This underframe carries every unit of a twin-pad window cleaning robot, 60,000 a year; millimetres count from the glass midway between the pad axes, z away from the glass. It meets the cover on an oval of 281 x 136 at z 35, two pad bearings (bore 50, z 13.3 to 20.3) at x ±73.5 with a centre cap screwed up to z 22 below each, gearboxes on z 24 with 14.6 pilots at (118.3, 13.7) and (-118.3, -13.7), a duct lid at z 30.5 that seals along an outline of 166 x 41, fan screws at (±33.5, ±33.5), tank screws at (71, ±52), board screws at (-68.5 ±17, ±34.5) on z 48, side sensors below z 22, and nozzles at (38.5, ±60, 26), tilted 30 degrees. Six screws from below hold the cover, at (-31, ±59), (55, ±57), (131.5, -14) and (-131.5, 14). In each pad's middle a sprung wheel, 29 across and 15 wide, runs on the glass and can rise by 3; its two springs stand in pockets of the frame, 11.5 along x to either side of the pad's axis, and the ring magnet on its axle, toward the robot's middle, turns under a Hall switch in the lid. Each pad pushes up with 48 N, and air at 5,000 Pa below ambient passes through both bearings' middles to the lid.

So many fixed points in one frame call for a single moulding. ABS is stiff enough and takes splashes. The floor is 2 mm thick and the side wall 2.2 mm.

Air must pass inside each bearing, so a hollow spigot carries it. Only the upper 2.9 mm of the spigot fits the bore; below that it is slimmer, so the bearing slides on easily. A shoulder above the inner ring takes the 48 N. Walls on the floor join both spigots into one duct, which then needs only a lid.

Screw posts grow from the floor with draft and rounded roots. The board's posts are 24 mm high, so they are cored from both ends up to a 1.5 mm web, which avoids a thick section and sink marks. A tongue 1 mm thick and 1.8 mm high locates the cover. The gearbox holes are chamfered to lead the pilots in.

The model, in CadQuery:

```python
"""Base."""

import math
import cadquery as cq

SIDES = (-1, 1)
DRAFT, RIB_DRAFT, PIN_DRAFT, SHUT_OFF = 1, 0.7, 0.55, 3
BIG_PILOT, BIG_CLEAR, BIG_BOSS = 2.3, 3.3, 5.8
SMALL_PILOT = 1.75
SMALL_BOSS = 4.6
LUG = 2
CASE_LUG = 1.8
CORNER_R, ROOT_R, STEP_R = 0.9, 0.6, 0.4  # inside corners of mouldings: between walls, at ribs and bosses, in steps and seats
END_X, END_R, HALF_WIDTH = 76.5, 64, 68
FLANK_R = (END_X**2 + HALF_WIDTH**2 - END_R**2) / (2 * (HALF_WIDTH - END_R))
UNDERSIDE = 22
FLOOR = 24
SEAM = 35
TOP = 71
WALL = 2.2
BASE_LEAN, BASE_EDGE_R = 0.15, 3
TONGUE, TONGUE_H = 1, 1.8
GATE_PAD = (14, 1.6)  # on the back flank
WELL_D = 6.5
WELLS = [(x, s * y, z) for x, y, z in ((-31, 59, 36), (55, 57, 45)) for s in SIDES] + [(s * 131.5, -s * 14, 43) for s in SIDES]
LABEL_AT, LABEL_SIZE = (-50, -52.5), (25, 10)
ROPE_X, ROPE_W, ROPE_WALL = 132.3, 7, 1.6  # eye for 4 mm rope, in the end that is up on the pane
ROPE_BAR_AT = (137.2, 44.5)
DISC_X = 73.5
BEARING_SIZE = (50, 65, 7)
BEARING_Z = 13.3
SEAT_LAND = 2.9
SKIRT_R, SKIRT_Z = 44, 15
CAP_SCREWS = [(i * 13.6, j * 12) for i in SIDES for j in SIDES]
WHEEL_R = 14.5
WHEEL_W = 15
BUSH_X = (9.5, 13.5)
BUSH_Z = (11.5, 19)
WHEEL_SPRING_X, WHEEL_SPRING_L = sum(BUSH_X) / 2, 7.5
HALL_X = DISC_X - 18.8
SPUR_MODULE = 0.8
GEAR_TEETH = 106
PINION_TEETH = 11
WORM_MODULE = 0.6
WHEEL_TEETH = 36
WORM_PITCH_D = 7
PINION_ANGLE, PINION_REACH = 17, SPUR_MODULE * (GEAR_TEETH + PINION_TEETH) / 2
PINION_X, PINION_Y = PINION_REACH * math.cos(math.radians(PINION_ANGLE)), PINION_REACH * math.sin(math.radians(PINION_ANGLE))
WORM_X, WORM_Z = PINION_X - (WORM_MODULE * WHEEL_TEETH + WORM_PITCH_D) / 2, 38.5
MOTOR_Y = PINION_Y - 15.5
CASE_RIM = 33
CASE_PILOT = 14.6
CASE_SCREWS = [(19.5, 27.3), (44, 31.8), (50, -3.7)]
MOTOR_D = 27.7
DUCT_SIZE = (2 * DISC_X + 19, 41)
DUCT_CORNER = 6
DUCT_TOP = 29.2
LID_Z = 30.5
LID_SCREWS = [(i * 70, j * 36) for i in SIDES for j in SIDES]
FAN_SCREWS = [(i * 33.5, j * 33.5) for i in SIDES for j in SIDES]
HOUSING_SCREWS = [(s * 11.5, 42.5) for s in SIDES]
SWITCH_Y = 47
SWITCH_Z = 8
SWITCH_T = 5.8
SPRING_D = 4
SENSOR_LEAD_Y, SENSOR_LEAD_HOLE = 39.5, (7, 5.4)  # passes the bumper lead's PH plug, 5.8 x 4.5
NOZZLE_X, NOZZLE_Y, NOZZLE_Z, NOZZLE_TILT = 38.5, 60, 26, 30
NOZZLE_YAW = math.degrees(math.asin(NOZZLE_X / FLANK_R))
HOLDER_R = 9.4
HOLDER_FRONT = -7
POD_R = 11
FUNNEL_BLEND = 0.7
TANK_X = 71
TANK_Z = 35.5
TANK_SCREWS = [(TANK_X, s * 52) for s in SIDES]
BATTERY_X, BATTERY_Z, BATTERY_SIZE = -66, 35.5, (42, 62, 11)
GUARD_Z = 48
BOARD_X = -68.5
BOARD_HOLES = [(i * 17, j * 34.5) for i in SIDES for j in SIDES]
BOARD_POSTS, POST_WEB = [(BOARD_X + x, y) for x, y in BOARD_HOLES], 38
LEAD_GUIDE_X, LEAD_GUIDE_Y, LEAD_GUIDE_H = (-45, -40), (48.2, 53.1), 7
HALF_TURN = cq.Location((0, 0, 0), (0, 0, 1), 180)
DISC_PLACES = [cq.Location((-DISC_X, 0, 0)) * HALF_TURN, cq.Location((DISC_X, 0, 0))]
CAP_PLACES = [place * HALF_TURN for place in DISC_PLACES]
SENSOR_PLACES = [HALF_TURN, cq.Location((0, 0, 0))]
NOZZLE_PLACES = [
    cq.Location((NOZZLE_X, s * NOZZLE_Y, NOZZLE_Z))
    * cq.Location((0, 0, 0), (0, 0, 1), 90 - s * (90 + NOZZLE_YAW))
    * cq.Location((0, 0, 0), (1, 0, 0), 90 - NOZZLE_TILT)
    for s in SIDES
]


def spot(place, x, y, z=0):
    """A point of a placed unit, in the robot's frame."""
    return (place * cq.Location((x, y, z))).toTuple()[0]


def spots(places, points):
    return [spot(place, *point)[:2] for place in places for point in points]


def placed(part, places):
    """Copies of a part, one at each place."""
    return cq.Workplane().newObject([part.val().moved(place) for place in places])


def polar(radius, angle):
    return radius * math.cos(math.radians(angle)), radius * math.sin(math.radians(angle))


def slope(angle):
    return math.tan(math.radians(angle))


def outline(points):
    """A closed sketch through points; a third number rounds that corner."""
    corners = [point[:2] for point in points]
    sketch = cq.Sketch().polygon([*corners, corners[0]])
    for x, y, radius in (point for point in points if len(point) == 3):
        sketch = sketch.vertices(cq.selectors.NearestToPointSelector((x, y, 0))).fillet(radius).reset()
    return sketch


def spin(points):
    """Revolves (radius, z) points about z."""
    return cq.Workplane("XZ").placeSketch(outline(points)).revolve(360, (0, 0, 0), (0, 1, 0))


def pegs(places, root, tip, d, draft=RIB_DRAFT):
    """Round bosses or cored holes, d across at the tip and wider at the root."""
    wide = d + 2 * abs(tip - root) * slope(draft)
    low, high = (wide, d) if tip > root else (d, wide)
    peg = cq.Solid.makeCone(low / 2, high / 2, abs(tip - root))
    level = cq.Workplane("XY", origin=(0, 0, min(root, tip)))
    return level.pushPoints(places).eachpoint(lambda place: peg.moved(place), useLocalCoordinates=True)


def holes(places, start, end, d):
    return cq.Workplane("XY", origin=(0, 0, start)).pushPoints(places).circle(d / 2).extrude(end - start)


def pilots(places, mouth, floor, d):
    """Cored holes for thread-forming screws, d across at the mouth."""
    return pegs(places, mouth, floor, d - 2 * abs(mouth - floor) * slope(PIN_DRAFT), PIN_DRAFT)


def ribs(x, y, root, tip, places=((0, 0),)):
    """A drafted block over the ranges x and y, at each place."""
    middle = cq.Workplane("XY", origin=(sum(x) / 2, sum(y) / 2, root))
    return middle.pushPoints(list(places)).rect(x[1] - x[0], y[1] - y[0]).extrude(tip - root, taper=RIB_DRAFT)


def rounded(size, radius, root, tip, grow=0, at=(0, 0), draft=0):
    """A block with round corners, narrowing from the root to the tip."""
    plane = cq.Plane((at[0], at[1], root), (1, 0, 0), (0, 0, 1 if tip > root else -1))
    sketch = cq.Sketch().rect(size[0] + 2 * grow, size[1] + 2 * grow).vertices().fillet(radius + grow).reset()
    return cq.Workplane(plane).placeSketch(sketch).extrude(abs(tip - root), taper=draft)


def join(body, part, radius, low, high):
    """Adds a part and rounds the corners in which it meets the body between two heights."""
    whole = body.union(part)
    known = cq.Compound.makeCompound(body.edges().vals() + part.edges().vals())
    corners = []
    for edge in whole.edges().vals():
        point = edge.positionAt(0.4)
        if low - 0.001 < point.z < high + 0.001 and known.distance(cq.Vertex.makeVertex(*point.toTuple())) > 0.001:
            corners.append(edge)
    return whole.newObject(corners).fillet(radius)


def oval(inset, z):
    angle = math.degrees(math.asin(END_X / (FLANK_R - END_R)))
    x, y = polar(END_R - inset, 90 - angle)
    x += END_X
    end, flank = END_X + END_R - inset, HALF_WIDTH - inset
    return (
        cq.Workplane("XY", origin=(0, 0, z))
        .moveTo(x, -y)
        .threePointArc((end, 0), (x, y))
        .threePointArc((0, flank), (-x, y))
        .threePointArc((-end, 0), (-x, -y))
        .threePointArc((0, -flank), (x, -y))
        .close()
    )


def oval_body(section, inset, low, high):
    """A solid whose edge has this section (radius from the end's centre, z) all round the oval."""
    angle = math.degrees(math.asin(END_X / (FLANK_R - END_R)))
    x, y = polar(1, 90 - angle)
    start = cq.Workplane(cq.Plane((END_X, 0, 0), (x, y, 0), (y, -x, 0))).placeSketch(section)
    end = start.revolve(180 - 2 * angle, (0, 0, 0), (0, -1, 0))
    flank = start.revolve(2 * angle, (END_R - FLANK_R, 0, 0), (END_R - FLANK_R, 1, 0))
    body = oval(inset, low).extrude(high - low)
    for turn in (0, 180):
        body = body.union(end.rotate((0, 0, 0), (0, 0, 1), turn))
        body = body.union(flank.rotate((0, 0, 0), (0, 0, 1), turn))
    return body


def base_body(wall=0, top=SEAM):
    """The base's skin, or what lies a wall further in."""
    low, inset = UNDERSIDE + wall * (FLOOR - UNDERSIDE) / WALL, 10
    side = lambda z: END_R - wall - BASE_LEAN * (SEAM - z)
    upright = [(END_R - wall, top)] if top > SEAM else []
    corner = (side(low), low, max(BASE_EDGE_R - wall, WALL / 2))
    section = outline([(END_R - inset, low), corner, (side(SEAM), SEAM), *upright, (END_R - inset, top)])
    return oval_body(section, inset, low, top)


def rope_slot(grow, z):
    """Open toward the body's end."""
    half, mouth = ROPE_W / 2 + grow, ROPE_BAR_AT[0] + 1.5
    return (
        cq.Workplane("XY", origin=(0, 0, z))
        .moveTo(mouth + 4, half)
        .lineTo(ROPE_X, half)
        .threePointArc((ROPE_X - half, 0), (ROPE_X, -half))
        .lineTo(mouth + 4, -half)
        .close()
    )


def upright_in_nozzle(points):
    """Points (outward, up) from the piezo disc, as (y, z) of the tilted nozzle."""
    tilt = cq.Location((0, 0, 0), (0, 0, 1), NOZZLE_TILT - 90)
    return [spot(tilt, y, z)[:2] for y, z in points]


def flank_in_nozzle(z, inset=0):
    """The base's flank at height z, as (outward, up) from the piezo disc."""
    out = HALF_WIDTH - NOZZLE_X**2 / (2 * FLANK_R) - NOZZLE_Y
    return out - inset - BASE_LEAN * (SEAM - z), z - NOZZLE_Z


def trough(radius, front, back, high=24):
    """A U along the nozzle's axis, open upward."""
    right, left = polar(radius, -SHUT_OFF), polar(radius, 180 + SHUT_OFF)
    spread = radius + high * slope(SHUT_OFF)
    return (
        cq.Workplane("XY", origin=(0, 0, front))
        .moveTo(*left)
        .threePointArc((0, -radius), right)
        .lineTo(spread, high)
        .lineTo(-spread, high)
        .close()
        .extrude(back - front)
    )


def nozzle_notch():
    return trough(HOLDER_R + 0.1, HOLDER_FRONT - 6, 14)


def nozzle_pod():
    top = UNDERSIDE + BASE_EDGE_R
    keep = [flank_in_nozzle(top, 0.15), flank_in_nozzle(5, 0.15), (-25, 5 - NOZZLE_Z), (-25, top - NOZZLE_Z)]
    block = cq.Workplane("YZ", origin=(-15, 0, 0)).polyline(upright_in_nozzle(keep)).close().extrude(30)
    pod = trough(POD_R, HOLDER_FRONT, 14).intersect(block)
    return pod.faces("<Z").edges("%CIRCLE").fillet(FUNNEL_BLEND)


def gear_skirt():
    """Keeps fingers and dirt from the output gear and its pinion."""
    rooms = (((0, 0), 2 * SKIRT_R), ((PINION_X, PINION_Y), CASE_PILOT + 1.6))
    gear, pinion = [pegs([centre], UNDERSIDE + 0.5, SKIRT_Z, d + 2.6) for centre, d in rooms]
    skirt = gear.union(pinion)
    for centre, d in rooms:
        skirt = skirt.cut(pegs([centre], SKIRT_Z, UNDERSIDE + 0.5, d))
    return skirt


def well_post(top):
    """Stands round a screw's well, with a rounded root."""
    r = WELL_D / 2 + 1.2
    root = r + (top - FLOOR) * slope(RIB_DRAFT)
    return spin([(0, FLOOR - 0.5), (root + ROOT_R + 0.1, FLOOR - 0.5), (root + ROOT_R + 0.1, FLOOR), (root, FLOOR, ROOT_R), (r, top), (0, top)])


def spring_pockets():
    return spots(CAP_PLACES, [(s * WHEEL_SPRING_X, 0) for s in SIDES])


bearing_r, bearing_top = BEARING_SIZE[0] / 2, BEARING_Z + BEARING_SIZE[2]
# carries the disc's bearing, and the air passes through it
spigot = spin([(bearing_r - 2.2, UNDERSIDE + 0.5), (bearing_r + 1.9, UNDERSIDE + 0.5), (bearing_r + 1.8, bearing_top), (bearing_r, bearing_top, STEP_R / 2), (bearing_r, bearing_top - SEAT_LAND),
               (bearing_r - 0.2, BEARING_Z + 0.7), (bearing_r - 0.6, BEARING_Z + 0.3), (bearing_r - 2, BEARING_Z + 0.3)])

# under the drive motor
saddle = ribs((WORM_X - 11, WORM_X + 11), (MOTOR_Y - 27, MOTOR_Y - 25.4), FLOOR - 0.5, FLOOR + 5)
saddle = saddle.cut(cq.Workplane("XZ", origin=(WORM_X, MOTOR_Y - 23, WORM_Z)).circle(MOTOR_D / 2 + 0.1).extrude(6))

# closes the rope eye below
shelf = rope_slot(ROPE_WALL + 0.15, FLOOR - 0.5).extrude(SEAM - FLOOR + 0.5, taper=RIB_DRAFT).intersect(base_body(WALL / 2))
shelf_core = ribs((ROPE_X - 2.6, ROPE_X + 3.7), (-ROPE_W / 2, ROPE_W / 2), UNDERSIDE, SEAM - LUG)
shelf_core = shelf_core.edges("not <Z").fillet(CORNER_R)

cap_screws, springs, spring_top = spots(CAP_PLACES, CAP_SCREWS), spring_pockets(), BUSH_Z[1] + WHEEL_SPRING_L
big_posts = [(FAN_SCREWS, LID_Z), (spots(DISC_PLACES, CASE_SCREWS), CASE_RIM - CASE_LUG), (TANK_SCREWS, TANK_Z)]
sensor_screws = spots(SENSOR_PLACES, HOUSING_SCREWS)
pinions = spots(DISC_PLACES, [(PINION_X, PINION_Y)])
battery_end = BATTERY_X - BATTERY_SIZE[0] / 2

# with the bosses of the wheels' springs, and the battery's stop
duct = (
    rounded(DUCT_SIZE, DUCT_CORNER, FLOOR - 0.5, DUCT_TOP, grow=1, draft=DRAFT)
    .cut(rounded(DUCT_SIZE, DUCT_CORNER, DUCT_TOP, FLOOR - 0.5, grow=-0.9, draft=DRAFT))
    .union(pegs(springs, FLOOR - 0.5, spring_top + 1.4, SPRING_D + 2.7))
    .union(ribs((battery_end - 2, battery_end - 0.1), (-6, 6), FLOOR - 0.5, BATTERY_Z + 5))
)

posts = placed(saddle, DISC_PLACES)
for places, top in big_posts:
    posts = posts.add(pegs(places, FLOOR - 0.5, top, BIG_BOSS - 0.3))
posts = (
    posts.add(pegs(BOARD_POSTS, FLOOR - 0.5, GUARD_Z, BIG_BOSS - 0.3))  # cored from both ends
    .add(pegs(LID_SCREWS, FLOOR - 0.5, LID_Z, SMALL_BOSS))
    .add(pegs(sensor_screws, FLOOR - 0.5, FLOOR + 4.6, SMALL_BOSS))
    .add(ribs(LEAD_GUIDE_X, (-0.65, 0.65), FLOOR - 0.5, FLOOR + LEAD_GUIDE_H, [(0, s * y) for y in LEAD_GUIDE_Y for s in SIDES]))  # keep the leads along the flanks
)

base = base_body().union(placed(nozzle_pod(), NOZZLE_PLACES))
base = join(base, oval(WALL - TONGUE, SEAM - 0.5).extrude(TONGUE_H + 0.5), STEP_R, SEAM, SEAM)
base = base.faces(">Z").edges().fillet(STEP_R)
base = base.union(cq.Workplane("XY", origin=(0, HALF_WIDTH - 0.5, SEAM - GATE_PAD[1] / 2)).box(GATE_PAD[0], 1, GATE_PAD[1]))
base = base.cut(base_body(WALL, SEAM + 3))
base = join(base, shelf, CORNER_R, UNDERSIDE, SEAM - 0.5)
base = base.cut(rope_slot(ROPE_WALL + 0.3, SEAM).extrude(TONGUE_H))
base = base.cut(shelf_core)
base = base.cut(placed(nozzle_notch(), NOZZLE_PLACES))
base = join(base, placed(spigot.union(gear_skirt()), DISC_PLACES), ROOT_R, UNDERSIDE, UNDERSIDE)
base = join(base, duct, CORNER_R, FLOOR, FLOOR)
base = join(base, posts, ROOT_R, FLOOR, FLOOR)

for places, top in big_posts:
    base = base.cut(pilots(places, top, FLOOR, BIG_PILOT))
base = base.cut(pilots(BOARD_POSTS, GUARD_Z, POST_WEB + LUG - 0.5, BIG_PILOT))
base = base.cut(pegs(BOARD_POSTS, UNDERSIDE, POST_WEB, 2.8))
base = base.cut(pegs(springs, UNDERSIDE, spring_top, SPRING_D + 0.3))
base = base.cut(pegs(springs, UNDERSIDE, UNDERSIDE + 0.8, SPRING_D + 0.3, draft=30))
base = base.union(pegs(cap_screws, UNDERSIDE + 0.5, UNDERSIDE - 1.5, BIG_BOSS + 2.2))  # collars that centre the caps
base = base.cut(pegs(cap_screws, UNDERSIDE - 1.5, UNDERSIDE, BIG_BOSS - 0.2, draft=8))
base = base.cut(pegs(cap_screws, FLOOR + CORNER_R, FLOOR, BIG_BOSS))  # flat seats for the heads
base = base.cut(pilots(LID_SCREWS, LID_Z, FLOOR, SMALL_PILOT))
base = base.cut(pilots(sensor_screws, UNDERSIDE, FLOOR + 3.3, SMALL_PILOT))
base = base.union(pegs(spots(SENSOR_PLACES, [(0, SWITCH_Y)]), UNDERSIDE, SWITCH_Z + SWITCH_T + 0.05, 2.4))  # keep the microswitches on their pins

inside = base_body(WALL / 2, TOP)
for x, y, top in WELLS:
    base = base.union(well_post(top).translate((x, y, 0)).intersect(inside))
for x, y, top in WELLS:
    base = base.cut(pegs([(x, y)], UNDERSIDE, top - LUG, WELL_D - 0.3))
    base = base.cut(holes([(x, y)], top - LUG, top, BIG_CLEAR))

port_ends = (UNDERSIDE - 4, FLOOR + CORNER_R)
ports = (
    rounded((WHEEL_W + 1.6, 2 * WHEEL_R + 6), 3, *port_ends)  # wheel and air
    .union(rounded((7.6, 13), 3, *port_ends, at=(DISC_X - HALL_X + 0.5, 0)))  # the magnet rises through it, under the Hall pocket
    .intersect(holes([(0, 0)], *port_ends, 2 * (bearing_r - 2.15)))
)
base = base.cut(placed(ports, CAP_PLACES))

base = base.cut(holes(pinions, UNDERSIDE, FLOOR, CASE_PILOT + 0.1))
base = base.cut(holes(cap_screws, UNDERSIDE, FLOOR, BIG_CLEAR))
base = base.cut(placed(rounded(SENSOR_LEAD_HOLE, CORNER_R, UNDERSIDE, FLOOR, at=(0, SENSOR_LEAD_Y)), SENSOR_PLACES))
base = base.cut(pegs(pinions, FLOOR, FLOOR - STEP_R, CASE_PILOT + 0.1, draft=45))  # leads the gear case's pilot in
base = base.cut(rounded(LABEL_SIZE, 3, UNDERSIDE, UNDERSIDE + 0.6, at=LABEL_AT))

result = base
```
